The front legs of a spraying drone lean outward and need a cross member, which also carries the spray pumps. Datum: the drone's centreline, at the height of the member's axis.

- The legs are 28 mm tubes with centres 218 mm to each side. Split clamps join member and leg, and can be made to suit the member.
- Three clamp-on hangers, at 0 and ±38 mm, carry two pumps of 0.39 kg and a meter of 0.15 kg. They slide on from the ends and are turned to line up at assembly.
- All that hangs on the member weighs about 1.1 kg. Allow three times that on landing.
- The legs pull outward with 37 N standing full, 110 N on landing.
- Wet crops, chemicals and mud.
- One per drone, 200 a year; replaced with hand tools.

Everything clamps on, so the best member is a plain round tube with no holes: hangers slide along it and turn freely until they are tightened.

I use 6063-T6 tube, 22 × 1.5 mm, sawn to 402 mm and anodised. Each end stops 1.5 mm short of the leg at its nearest edge, so the tube never bears on it and the clamp takes the pull.

Strength does not settle the size. With 3 × 1.1 kg taken at mid-span, the bending is 32 N × 436 mm / 4 = 3.5 N m, or about 8 MPa in a section modulus of 464 mm³. The 110 N pull adds about 1 MPa. A damaged brace is replaced by another sawn length, with nothing to drill.

The model, in CadQuery:

```python
"""Front brace."""

import cadquery as cq

RAIL_Y = 200
LEG_D = 28
LEG_X = 220
KNEE_Z = 430
FOOT = (388, 262)
BRACE_D, BRACE_WALL, BRACE_Z = 22, 1.5, {1: 308, -1: 258}


def leg_at(z):
    share = (KNEE_Z - z) / (KNEE_Z - LEG_D / 2)
    return cq.Vector(LEG_X + (FOOT[0] - LEG_X) * share, RAIL_Y + (FOOT[1] - RAIL_Y) * share, z)


def brace_half(end):
    return round(leg_at(BRACE_Z[end]).y - LEG_D / 2 - 3)


end = 1

tube = (
    cq.Workplane("XZ")
    .circle(BRACE_D / 2)
    .circle(BRACE_D / 2 - BRACE_WALL)
    .extrude(brace_half(end), both=True)
)

result = tube
```
